Please design the upper housing of a micro servo, which encloses the gears and fixes the servo to a toy car. We need 5,000 a year.

Datum: joint face z = 0, middle of the 20 × 11.3 mm body.
- Chassis: two M2 screws at x = ±12.1, through ears whose upper face is at z = 2.5.
- Output shaft at x = -4.5, 5 mm thick; its 5 × 8 × 2.5 bearing lies at z = 6.8 to 9.3 and takes up to 54 N sideways, from the horn and the gear teeth together.
- Fixed gear pin, 1 mm, at x = 0.8, ending at z = 8.5.
- Wheels on the shaft: 9 mm across up to z = 2.95, then 8.4 mm up to 6.65. On the pin: 8.2 mm up to 4.3, then a 3.15 mm pinion whose collar thrusts at z = 6.8. The motor's pinion, 1.8 mm across, stands at x = 4.325 and reaches z = 2.55.
- A lug on the output wheel, 1.4 mm wide, reaches radius 4.65 up to z = 6.05. Stop it 95° either side of -x.
- The case below enters by 1.45 mm, 18.54 × 9.84 mm.
- Four M1.2 screws rise at (±8.55, ±4.15), to z = 2.1 at the +x end and 2.4 at the other.

A 40 N push on the shaft reaches the chassis through this part.

The bearing and the pin set the gear centres, so their seats must come from one setup. I mill the cover from 6061-T6, gear side first, then the outside, and anodise it.

The gear room leaves 0.7 mm side walls, with its corners cut across to keep metal round the screws. Above it an 8.65 mm bore clears the 8.4 mm wheel. The bearing slides into an 8.01 mm seat, under a roof that is relieved over the inner ring. The pin is pressed into a 0.99 mm hole, with a cone to lead it in.

A curved track, cut 0.43 mm deep into the wall of that 8.65 mm bore, ends where the lug has turned 95°. The screws form their threads in 1.1 mm holes, 3.5 mm deep.

The ears are 0.9 mm thick and 7.8 mm wide. Of the 40 N, the nearer one takes 27 N at 2.1 mm from the body, which gives 55 MPa. Rounded roots ease the corners. The tiered boss on top houses the bearing and the pin's end; the two raised triangles are styling.

The model, in CadQuery:

```python
"""Top cover. Heights count from the servo's underside: the brief's joint face, z = 0, lies at z = 11.2 here."""

import math
import cadquery as cq

length, width, corner_r = 20, 11.3, 0.5
upper_seam = 11.2
ledge_z, plateau_z, brow_z, tier_z, crown_z = 17.2, 18, 18.8, 20.5, 21
rim_chamfer, trim_chamfer, edge_break, lead_in = 0.25, 0.2, 0.1, 0.15
shaft_x, shaft_hole_d = -4.5, 5.3
ear_z, ear_t, ear_w, ear_span, ear_r, ear_root_r = 13.7, 0.9, 7.8, 28.2, 2.6, 1.2
ear_hole_d, ear_pitch = 2.3, 24.2  # for M2 chassis screws
plateau_end, plateau_r = 9.1, 4.8
ledge_fade = (5.9, 6.6)  # the ledge's chamfer runs out between these
tier_r, flank_angle, tier_nose_r = 5.1, 30, 1
tier_fade_angle, bevel_start, bevel_tip, bevel_tip_r = 22, 1.4, 3.9, 0.15
crown_r, crown_kink, crown_tip = 4.65, 1.4, 2.75
brow_tail, brow_tip, brow_knee, brow_bevel, brow_tip_r = (1.9, 4.8), (7.2, 1.4), (4.55, 4.8), 0.5, 0.05
stages = [(0.15, 9, 38, 0.5, 20, 0.03, 0.5), (0.2, 9, 44, 0.5, 20, 0.03, 0.7), (0.2, 13, 40, 0.5, 25, 0.02, 1.2), (0.25, 10, 32, 0.4, 25, 0.035, 2.2)]
wheel_gap = 0.15
centres = [m * (pinion + wheel) / 2 for m, pinion, wheel, *_ in stages]
centres[3] = centres[2]  # the last mesh is spread to suit the others, which thickens its wheel's teeth
faces = [face for *_, face in stages]
pin_x = shaft_x + centres[3]
motor_x = pin_x + centres[0]
pin_d = 1
pin_length = 7.8
pin_press_d = pin_d - 0.01
pin_pilot_d, chip_room = 0.95, 0.4
upper_bearing = (5, 8, 2.5, 5.8, 7.2)  # bore, outside, width, inner ring's outside, outer ring's bore
upper_seat_d = upper_bearing[1] + 0.01
stop_travel = 95
lug_circle, lug_r, lug_h, track_r = 3.95, 0.7, 1.6, 0.8  # the stop lug and its track
upper_bearing_z = tier_z - upper_bearing[2]
wheel_z = [upper_bearing_z - sum(face + wheel_gap for face in faces[k:]) for k in range(4)]
deck_z, deck_t = wheel_z[0] - wheel_gap, 0.8
pin_z = deck_z - deck_t + 0.05
gear_room, gear_room_z = (-9.3, 9.3, 4.95, 11.25), 16.45
wheel_bore_d, seat_mouth_d, pinion_room_d, race_relief_d, race_relief = 8.65, 8.2, 3.6, 6.6, 0.1
relief_d, relief_z = 7.4, 17.3
room_r = 1.3
screw_x = 8.55
screw_y = 4.15
pilot_d = 1.1
pilot_depth = 3.5
screw_spots = [(sx * screw_x, sy * screw_y) for sx in (1, -1) for sy in (1, -1)]


def level(z):
    return cq.Workplane("XY", origin=(0, 0, z))


def polar(r, degrees, x=0, y=0):
    return x + r * math.cos(math.radians(degrees)), y + r * math.sin(math.radians(degrees))


def flank_y(r, angle, x):
    """Half the width at x between two flanks that leave a circle about the shaft at that angle."""
    return (r - (x - shaft_x) * math.sin(math.radians(angle))) / math.cos(math.radians(angle))


def teardrop(z, r, angle, points, nose_r=0):
    """A circle about the shaft that runs into flanks, and on through points to a tip on the centre line."""
    x, y = polar(r, 90 - angle, shaft_x)
    *kinks, (tip, _) = points
    outline = level(z).moveTo(x, y).threePointArc((shaft_x - r, 0), (x, -y))
    for px, py in kinks:
        outline = outline.lineTo(px, -py)
    if nose_r:
        px, py = kinks[-1] if kinks else (x, y)
        half = math.atan2(py, tip - px)
        nose_x = tip - nose_r / math.sin(half)
        tx, ty = polar(nose_r, 90 - math.degrees(half), nose_x)
        outline = outline.lineTo(tx, -ty).threePointArc((nose_x + nose_r, 0), (tx, ty))
    else:
        outline = outline.lineTo(tip, 0)
    for px, py in reversed(kinks):
        outline = outline.lineTo(px, py)
    return outline.close()


def tier_outline(z):
    return teardrop(z, tier_r, flank_angle, [(shaft_x + tier_r / math.sin(math.radians(flank_angle)), 0)], tier_nose_r)


def tier_top(z):
    """The upper edge of the lower tier's chamfer, which fades out along the flanks, and of the bevels at its nose."""
    r = tier_r - trim_chamfer
    slope = flank_y(tier_r, flank_angle, bevel_start) / (bevel_tip - bevel_start)
    x = (slope * bevel_tip - flank_y(r, tier_fade_angle, 0)) / (slope - math.tan(math.radians(tier_fade_angle)))
    return teardrop(z, r, tier_fade_angle, [(x, flank_y(r, tier_fade_angle, x)), (bevel_tip, 0)], bevel_tip_r)


def crown_outline(z):
    return teardrop(z, crown_r, flank_angle, [(crown_kink, flank_y(crown_r, flank_angle, crown_kink)), (crown_tip, 0)])


def brow_outline(z, side, top=False):
    """One of the two raised triangles: its wall, or the edge of its flat top."""
    knee = (brow_knee[0] - brow_bevel * top, brow_knee[1])
    points = [(x, side * y) for x, y in (brow_tail, brow_tip, knee)[::side]]
    return level(z).polyline(points).close().offset2D(brow_tip_r + trim_chamfer * (not top))


def bevelled(top, height):
    """A solid that narrows at 45 degrees to the outline top over height."""
    return top.offset2D(height).extrude(height, taper=45)


def make_room():
    """The milled gear room, with its corners cut across where the case screws pass."""
    x0, x1, half, diagonal = gear_room
    return (
        level(upper_seam)
        .rect(x1 - x0, 2 * half)
        .extrude(gear_room_z - upper_seam)
        .edges("|Z")
        .chamfer(x1 + half - diagonal)
        .edges("|Z")
        .fillet(room_r)
    )


def track_sweep():
    """Half the angle of the stop track, about the direction away from the pinion. The lug meets its end at the wheel's bore."""
    def half(r):
        return math.degrees(math.acos((lug_circle ** 2 + (wheel_bore_d / 2) ** 2 - r ** 2) / (lug_circle * wheel_bore_d)))

    return stop_travel + half(lug_r) - half(track_r)


def track_outline(z):
    start, end = 180 - track_sweep(), 180 + track_sweep()
    outer, inner = lug_circle + track_r, lug_circle - track_r
    return (
        level(z)
        .moveTo(*polar(outer, start, shaft_x))
        .threePointArc(polar(outer, 180, shaft_x), polar(outer, end, shaft_x))
        .threePointArc(polar(track_r, end + 90, *polar(lug_circle, end, shaft_x)), polar(inner, end, shaft_x))
        .threePointArc(polar(inner, 180, shaft_x), polar(inner, start, shaft_x))
        .threePointArc(polar(track_r, start - 90, *polar(lug_circle, start, shaft_x)), polar(outer, start, shaft_x))
        .close()
    )


def make_run_out(side):
    """The pointed end of the ledge's chamfer."""
    y, c = side * width / 2, rim_chamfer
    base = [(ledge_fade[1], y + dy, ledge_z + dz) for dy, dz in ((c, 0), (0, c), (-c, 0), (0, -c))]
    tip = (ledge_fade[0], y, ledge_z)
    outlines = [base] + [[base[i - 1], base[i], tip] for i in range(4)]
    sides = [cq.Face.makeFromWires(cq.Wire.makePolygon(points, close=True)) for points in outlines]
    return cq.Solid.makeSolid(cq.Shell.makeShell(sides))


def make_ears():
    """Both ears, joined through the body."""
    wall_x, end_x, side_y = length / 2, ear_span / 2, ear_w / 2
    root_x, root_y = wall_x + ear_root_r, side_y + ear_root_r
    tip_x, tip_y = end_x - ear_r, side_y - ear_r
    ear = (
        level(ear_z - ear_t)
        .moveTo(0, root_y)
        .lineTo(wall_x, root_y)
        .threePointArc(polar(ear_root_r, 225, root_x, root_y), (root_x, side_y))
        .lineTo(tip_x, side_y)
        .threePointArc(polar(ear_r, 45, tip_x, tip_y), (end_x, tip_y))
        .lineTo(end_x, -tip_y)
        .threePointArc(polar(ear_r, -45, tip_x, -tip_y), (tip_x, -side_y))
        .lineTo(root_x, -side_y)
        .threePointArc(polar(ear_root_r, 135, root_x, -root_y), (wall_x, -root_y))
        .lineTo(0, -root_y)
        .close()
        .moveTo(ear_pitch / 2, 0)
        .circle(ear_hole_d / 2)
        .extrude(ear_t)
        .faces(">Z")
        .edges()
        .filter(lambda e: e.Center().x > wall_x)
        .chamfer(edge_break)
    )
    return ear.mirror("YZ", union=True)


# body, with the ledge at the +x end
cover = (
    level(upper_seam)
    .rect(length, width)
    .extrude(ledge_z - upper_seam)
    .edges("|Z")
    .fillet(corner_r)
    .faces(">Z")
    .edges()
    .chamfer(rim_chamfer)
)
cover = cover.union(
    level(upper_seam)
    .center(-length / 2, 0)
    .box(length / 2 + ledge_fade[1], width, ledge_z - upper_seam, centered=(False, True, False))
    .edges("|Z and <X")
    .fillet(corner_r)
)
for side in (1, -1):
    cover = cover.cut(cq.Workplane(obj=make_run_out(side)))

# plateau
plateau = (
    level(ledge_z)
    .center(-length / 2, 0)
    .box(length / 2 + plateau_end, width, plateau_z - ledge_z, centered=(False, True, False))
    .edges("|Z and >X")
    .fillet(plateau_r)
    .edges("|Z and <X")
    .fillet(corner_r)
    .faces(">Z")
    .edges()
    .chamfer(rim_chamfer)
)
cover = cover.union(plateau).union(make_ears())

# the two tiers of the boss, and the brows
tier_h, brow_h = tier_z - plateau_z, brow_z - plateau_z
cover = cover.union(tier_outline(plateau_z).extrude(tier_h).intersect(bevelled(tier_top(plateau_z), tier_h)))
cover = cover.union(crown_outline(tier_z).extrude(crown_z - tier_z).faces(">Z").edges().chamfer(trim_chamfer))
for side in (1, -1):
    brow = brow_outline(plateau_z, side).extrude(brow_h)
    cover = cover.union(brow.intersect(bevelled(brow_outline(plateau_z, side, True), brow_h)))

# gear room, stop track and bearing seat
cover = cover.cut(make_room())
cover = cover.cut(track_outline(upper_seam).extrude(wheel_z[3] + lug_h + wheel_gap - upper_seam))
for x, d, z in ((shaft_x, wheel_bore_d, upper_bearing_z), (shaft_x, upper_seat_d, tier_z), (shaft_x, race_relief_d, tier_z + race_relief),
                (shaft_x, shaft_hole_d, crown_z), (motor_x, relief_d, relief_z), (pin_x, pinion_room_d, upper_bearing_z),
                (pin_x, pin_press_d, pin_z + pin_length), (pin_x, pin_pilot_d, pin_z + pin_length + chip_room)):
    cover = cover.cut(level(gear_room_z).moveTo(x, 0).circle(d / 2).extrude(z - gear_room_z))

# lead-ins of the bearing's and the pin's seats; the latter's cone also breaks the mouth of the pinion's room
seat_cone = cq.Solid.makeCone(seat_mouth_d / 2, upper_seat_d / 2, edge_break, cq.Vector(shaft_x, 0, upper_bearing_z))
spot_depth = upper_bearing_z + pin_d / 2 + edge_break - gear_room_z
spot_cone = cq.Solid.makeCone(spot_depth, 0, spot_depth, cq.Vector(pin_x, 0, gear_room_z))
cover = cover.cut(cq.Workplane(obj=seat_cone)).cut(cq.Workplane(obj=spot_cone))

cover = cover.cut(level(upper_seam).pushPoints(screw_spots).circle(pilot_d / 2).extrude(pilot_depth))
room_mouth = max(cover.faces("<Z").val().innerWires(), key=lambda w: w.Length())
cover = cover.newObject(room_mouth.Edges()).chamfer(lead_in)

result = cover
```
